In a robot's wrist two of these shafts pass a drive round corners: each has a bevel gear at one end, meshing at 90° and 1:1 with a 16-tooth straight bevel of module 2.5 and 8 mm face, and carries a spur gear at the other. Distances run from the point where the bevel axes cross: 12 mm ball bearings sit at 28 to 36 and 78 to 86 mm with a spacer between their inner rings, a shim of about 0.5 mm lies ahead of the first, and the spur gear, 12 mm bore with a 4 mm keyway, fills 86 to 102 mm. One end screw must clamp all of these together. Peak torque is 13 N m, reversing, at up to 1,950 rpm in grease, and 3,000 shafts are needed a year.

Gear and shaft are one piece, which saves a second key and screw, and a fit that would let the teeth run out. It is turned from 16MnCr5, the teeth are milled one by one, and the piece is case-hardened. The journals are then ground while it is held by its teeth, so the gear runs true.

At mid-face the teeth carry 13 / 0.0172 = 760 N, about 134 MPa at the root, which a hardened case bears.

A 17 mm shoulder ends at 27.5 mm and leaves room for the shim. Both bearing seats are 12.01 mm for a light press; between them the shaft is relieved to 11.96, so the first bearing slides freely there. The shaft stops at 101.5 mm, short of the spur gear, so an M5 end screw clamps the whole stack.

In a sharp corner at the shoulder a grinding wheel leaves a radius of some 0.2 mm, which would hold a shim of 12.1 mm bore about 0.07 mm off the face. So the front seat begins with a relief from 27.5 to 29.5 mm, turned to 11.6 mm diameter with 0.4 mm radii ahead of hardening. It also goes 0.1 mm deep into the shoulder's face, out to 13 mm diameter, or its own radius would lift the shim. The bearing keeps 6.5 mm of its seat. At the relief the teeth's 760 N bend the shaft with about 60 MPa and the torque adds 42 MPa of shear; even doubled at the radii, the hardened steel bears that.

Hardening stops at 80 mm and leaves thread and keyseat tough. Only 1 mm of steel lies between those two; this is the spot to watch.

CAD program (CadQuery, mm):

```python
"""Cross shaft."""

import math
import cadquery as cq

KEY = {12: (4, 1.5)}  # DIN 6885 by shaft: width, height above the shaft
DRILL_POINT = 140
LEAD_IN = 0.5
PILOT_PLAY = 0.04
BEARING_FIT, KEY_FIT = 0.01, 0.04  # interference of an m5 journal and of a P9 keyseat

CHEEK_FLOOR = 80
SMALL_BEARING = (12, 28, 8)
SMALL_MOUNT = 28
SHIM = 0.5  # picked from 0.1 to 1, behind the mitre gear, for contact and backlash
CARTRIDGE_END = CHEEK_FLOOR + 6
SPACER_SPAN = (SMALL_MOUNT + SMALL_BEARING[2], CARTRIDGE_END - SMALL_BEARING[2])
PRESSURE_ANGLE, MITRE_BACKLASH, KEY_LENGTH = 20, 0.1, 12


def gap_angle(radius, module, teeth, backlash, pressure_angle):
    """From the middle of a tooth gap to its involute flank."""
    pitch, alpha = module * teeth / 2, math.radians(pressure_angle)
    roll = math.acos(min(pitch * math.cos(alpha) / radius, 1))
    return math.pi / 2 / teeth + backlash / 2 / pitch + math.tan(roll) - roll - math.tan(alpha) + alpha


def flank(module, teeth, backlash, pressure_angle=PRESSURE_ANGLE):
    """One side of a tooth gap, as (radius, angle from the gap's middle), from the root to past the tip."""
    pitch = module * teeth / 2
    root = pitch - 1.25 * module
    low, high = max(pitch * math.cos(math.radians(pressure_angle)), root + 0.2 * module), pitch + 1.2 * module
    radii = (root, *(low + (high - low) * share for share in (0, 0.12, 0.35, 0.65, 1)))
    return [(radius, gap_angle(radius, module, teeth, backlash, pressure_angle)) for radius in radii]


def tooth_gap(module, teeth, share):
    """The gap on the back cone, where the teeth are those of a spur gear with root two times as many, scaled toward the apex."""
    sides = flank(module, teeth * math.sqrt(2), MITRE_BACKLASH)
    side = [(share * r * math.cos(a), share * r * math.sin(a)) for r, a in sides]
    other = [(x, -y) for x, y in side]
    back_cone = cq.Plane(origin=(0, 0, module * teeth * share), xDir=(1, 0, -1), normal=(1, 0, 1))
    return (
        cq.Workplane(back_cone)
        .moveTo(*side[0])
        .lineTo(*side[1])
        .spline(side[2:], includeCurrent=True)
        .lineTo(*other[-1])
        .spline(other[-2:0:-1], includeCurrent=True)
        .lineTo(*other[0])
        .close()
        .val()
    )


MITRE_MODULE = 2.5
TEETH, FACE, BACK = 16, 8, 23.5
SMALL_DISH = 17
SPUR_END = 102
SPUR_KEY_AT = 94
RELIEF_D, RELIEF_FACE_D, RELIEF_R = 11.6, 13, 0.4
RELIEF_LENGTH, RELIEF_DEPTH = 2, 0.1  # along the seat, and into the shoulder's face

pitch, lean = MITRE_MODULE * TEETH / 2, MITRE_MODULE * math.sqrt(0.5)
toe = 1 - FACE * math.sqrt(2) / (MITRE_MODULE * TEETH)
tip = (pitch + lean, pitch - lean)
shoulder, shaft_end = SMALL_MOUNT - SHIM, SPUR_END - 0.5
shank = 17 / 2
seat, relieved = (SMALL_BEARING[0] + BEARING_FIT) / 2, (SMALL_BEARING[0] - PILOT_PLAY) / 2

# Room for the grinding wheel's edge where a seat meets its shoulder, turned ahead of hardening, so the shim lies flat.
front, rear = shoulder - RELIEF_DEPTH, shoulder + RELIEF_LENGTH
relief = RELIEF_D / 2
seat_start = rear - RELIEF_R + math.sqrt(RELIEF_R**2 - (relief + RELIEF_R - seat) ** 2)

# face cone, back cone, then the shank; in front a dish
shaft = (
    cq.Workplane("XZ")
    .moveTo(tip[0] * toe, tip[1] * toe)
    .lineTo(*tip)
    .lineTo(2 * pitch - BACK, BACK)
    .lineTo(shank, BACK)
    .lineTo(shank, shoulder - LEAD_IN)
    .lineTo(shank - LEAD_IN, shoulder)
    .lineTo(RELIEF_FACE_D / 2, shoulder)
    .lineTo(RELIEF_FACE_D / 2, front)
    .lineTo(relief + RELIEF_R, front)
    .tangentArcPoint((relief, front + RELIEF_R), relative=False)
    .lineTo(relief, rear - RELIEF_R)
    .tangentArcPoint((seat, seat_start), relative=False)
    .lineTo(seat, SPACER_SPAN[0])
    .lineTo(relieved, SPACER_SPAN[0])
    .lineTo(relieved, SPACER_SPAN[1])
    .lineTo(seat, SPACER_SPAN[1])
    .lineTo(seat, CARTRIDGE_END - 0.5)
    .lineTo(relieved, CARTRIDGE_END - 0.5)
    .lineTo(relieved, shaft_end - LEAD_IN)
    .lineTo(relieved - LEAD_IN, shaft_end)
    .lineTo(0, shaft_end)
    .lineTo(0, SMALL_DISH)
    .lineTo(2 * pitch * toe - SMALL_DISH - 0.3, SMALL_DISH)
    .lineTo(tip[0] * toe - 0.3, tip[1] * toe)
    .close()
    .revolve(360, (0, 0, 0), (0, 1, 0))
)

# teeth, with one on +x
gap = cq.Workplane(obj=cq.Solid.makeLoft([tooth_gap(MITRE_MODULE, TEETH, share) for share in (toe - 0.04, 1.04)], True))
for k in range(TEETH):
    shaft = shaft.cut(gap.rotate((0, 0, 0), (0, 0, 1), (k + 0.5) * 360 / TEETH))

# M5 tapped hole in the end
thread_d, thread_depth, drill, drill_depth = 5, 12, 4.2, 14.4
drill_tip = drill / 2 / math.tan(math.radians(DRILL_POINT / 2))
tapped = (
    cq.Workplane("XZ")
    .polyline([
        (0, shaft_end),
        (thread_d / 2, shaft_end),
        (thread_d / 2, shaft_end - thread_depth),
        (drill / 2, shaft_end - thread_depth),
        (drill / 2, shaft_end - drill_depth),
        (0, shaft_end - drill_depth - drill_tip),
    ])
    .close()
    .revolve(360, (0, 0, 0), (0, 1, 0))
)

key_width, key_height = KEY[12]
key_floor = 12 / 2 + key_height - key_width
keyseat = (
    cq.Workplane("YZ", origin=(key_floor, 0, SPUR_KEY_AT))
    .slot2D(KEY_LENGTH, key_width - KEY_FIT, 90)
    .extrude(12 - key_floor)
)

result = shaft.cut(tapped).cut(keyseat)
```
